We build a small servo motor round a bought rotor and need its shaft. Positions are along the axis from the mounting face, plus toward the pulley. The rotor ring has a 33 mm bore, is glued on and must sit at -13 to -3. A 6000 bearing lies at 3 to 11 and a 608 at -29 to -22; a 30 N wave spring pushes on the 608's outer ring, toward the pulley. A belt pulley with 8 mm bore covers 14 to 34, its M4 set screw at 17.75. A brake disc at -42 to -34 has an 8 mm bore with a flat 3.5 mm from the axis and slides on from the rear. At the rear a magnet, 5 x 2 mm and magnetised across its diameter, turns about 2 mm from a sensor board at -62. Peak torque is 1.4 N m; the belt pulls with 200 N at 28. 400 a year.

Every neighbour is round and on one axis, so the shaft is turned from bar, 93.8 mm long, and the two flats are milled. Strength is no issue: the belt bends the 8 mm end with 32 × 200 × 15 / (π × 8³) = 60 MPa, and 1.4 N m adds 14 MPa of twist. Stainless 303 cuts easily and is hardly magnetic, so the pocket for the sensor's magnet does not short its field.

The 35 mm collar stops the rotor at -3; its seat is 32.96 mm, which leaves room for glue. Shoulders of 14 and 12 mm locate the bearings at 3 and -22, so the spring's preload passes through the shaft from one to the other. Bearing seats are 5 µm over size for a light press. The ends beyond them are 7.98 mm, so pulley and disc slide on.

One flat, from 15 to 22, takes the set screw. The other runs from the rear end to -33 for the disc.

The model, in CadQuery:

```python
"""Motor shaft."""

import cadquery as cq

SEAT_OVER = 0.005
STATOR_TOP = -3
STACK = 10
ROTOR_BORE = 33
FRONT_BEARING_Z, REAR_BEARING_Z, SHAFT_END, SHAFT_TIP = 3, -29, -59.8, 34
SHAFT_FLAT, SHAFT_FLATS = 3.5, ((SHAFT_END, -33), (15, 22))
MAGNET_D, MAGNET_T = 5, 2


def stepped(start, *steps, edge=0.4):
    """Points (r, z) along a turned face: steps of (diameter, end), each outer corner chamfered."""
    points = []
    for k, (d, end) in enumerate(steps):
        proud = [j not in range(len(steps)) or d - steps[j][0] > 2 * edge for j in (k - 1, k + 1)]
        points += [(d / 2 - edge, start), (d / 2, start + edge)] if proud[0] else [(d / 2, start)]
        points += [(d / 2, end - edge), (d / 2 - edge, end)] if proud[1] else [(d / 2, end)]
        start = end
    return points


SHAFT_OUTSIDE = stepped(SHAFT_END, (7.98, REAR_BEARING_Z - 1), (8 + SEAT_OVER, REAR_BEARING_Z + 7), (12, STATOR_TOP - STACK - 1), (ROTOR_BORE - 0.04, STATOR_TOP),
                        (35, STATOR_TOP + 2), (14, FRONT_BEARING_Z), (10 + SEAT_OVER, 13), (7.98, SHAFT_TIP), edge=0.3)
MAGNET_SEAT = MAGNET_D + 0.05

shaft = (
    cq.Workplane("XZ")
    .polyline([(0, SHAFT_END), *SHAFT_OUTSIDE, (0, SHAFT_TIP)])
    .close()
    .revolve(360, (0, 0, 0), (0, 1, 0))
)
for start, end in SHAFT_FLATS:  # for the brake's hub and the pulley's set screw
    shaft = shaft.cut(
        cq.Workplane("XY", origin=(SHAFT_FLAT, 0, start))
        .box(2, 10, end - start, centered=(False, True, False))
    )
shaft = shaft.cut(
    cq.Workplane("XY", origin=(0, 0, SHAFT_END)).circle(MAGNET_SEAT / 2).extrude(MAGNET_T)
)

result = shaft
```
